A frameless motor's magnet rotor must be carried on a hollow steel shaft of Ø25. The rotor is a ring with a bore of Ø62, 15 mm long. Two ball bearings sit on the same shaft with 29 mm between their facing sides, and their inner rings are Ø28.8 at the shoulder. The rotor has to stand midway, 7 mm from each bearing, and the two inner rings must be kept at their distance.

The motor gives up to 3.8 N m and runs at 3,030 rpm in a robot's shoulder joint, where every gram of the arm counts. Windings overhang the rotor by 6 mm at each end, with a bore of about Ø76. We build 400 of these motors a year.

One turned piece of 6061-T6 can be both the rotor's seat and the spacer between the bearings. Its sleeve is 29 mm long and Ø28.8 outside, so it bears on the inner rings and on nothing else.

The rotor sits on Ø61.95 against a shoulder of Ø64, 1.5 mm thick, which sets its place midway and stays well inside the windings.

Rotor and hub are bonded, and so are hub and shaft. At 3.8 N m the smaller joint, Ø25 × 29 mm, sees 3.8 / (0.0125 × 0.00228) = 0.13 MPa, so no key is needed.

The disc between sleeve and seat would be heavier than its load asks. Nine holes of Ø12 on Ø45.4 take out about 45 g, and leave 2.3 mm of metal inside and outside them.

The part in FreeCAD (millimetres):

```python
"""Rotor hub 32. z runs along the shaft from the face of the link that the drive turns: the sleeve lies from 44 to 73, and the rotor from 51 to 66."""

import math
import FreeCAD as App
import Part
from FreeCAD import Vector

SLIP = 0.05
LEAD_IN = 0.5  # chamfer of bores and spigots
SHOULDER_T = 1.5

shaft, inner_ring, lip = 25, 28.8, 2
flange_t, spline_t, inner_t, hat_t, cap_t = 5, 14, 17, 3.5, 2.5
stack, overhang = 15, 6
rotor_bore, hub_holes = 62, (12, 9)

# the levels along the axis
spline_end = flange_t + spline_t
inner_end = spline_end + inner_t
outer_end = inner_end + lip
cap_z = outer_end + hat_t
housing_z = cap_z + cap_t
stack_z = housing_z + overhang + 1
back_z = stack_z + stack + overhang + 1


def polar(radius, degrees):
    return radius * math.cos(math.radians(degrees)), radius * math.sin(math.radians(degrees))


def circle_of(diameter, count, start=0):
    return [polar(diameter / 2, start + 360 * k / count) for k in range(count)]


def chamfered(corners):
    """Corners (radius, z), or (radius, z, chamfer), as the points of an outline."""
    points = []
    for before, corner, after in zip(corners[-1:] + corners[:-1], corners, corners[1:] + corners[:1]):
        if len(corner) == 2:
            points.append(corner)
            continue
        for other in (before, after):
            share = corner[2] / math.dist(corner[:2], other[:2])
            points.append(tuple(a + (b - a) * share for a, b in zip(corner[:2], other[:2])))
    return points


def profile(corners):
    """The half section of a round piece, to revolve about z."""
    points = [Vector(r, 0, z) for r, z in chamfered(corners)]
    return Part.Face(Part.makePolygon(points + points[:1]))


def rods(diameter, z0, z1, spots):
    """Cylinders from z0 to z1."""
    return [Part.makeCylinder(diameter / 2, z1 - z0, Vector(x, y, z0)) for x, y in spots]


def rotor_hub_section():
    bore, neck, seat, rim, end = (shaft + SLIP) / 2, inner_ring / 2, (rotor_bore - SLIP) / 2, rotor_bore / 2 + 1, stack_z + stack
    return [(bore, housing_z, 0.3), (neck, housing_z), (neck, stack_z - SHOULDER_T), (rim, stack_z - SHOULDER_T), (rim, stack_z), (seat, stack_z), (seat, end, LEAD_IN),
            (neck, end), (neck, back_z), (bore, back_z)]


def hub_spots():
    return circle_of((inner_ring + rotor_bore) / 2, hub_holes[1])


hub = profile(rotor_hub_section()).revolve(Vector(0, 0, 0), Vector(0, 0, 1), 360)
hub = hub.cut(rods(hub_holes[0], housing_z, back_z, hub_spots()))  # to lighten it

result = hub
Part.show(result)
```
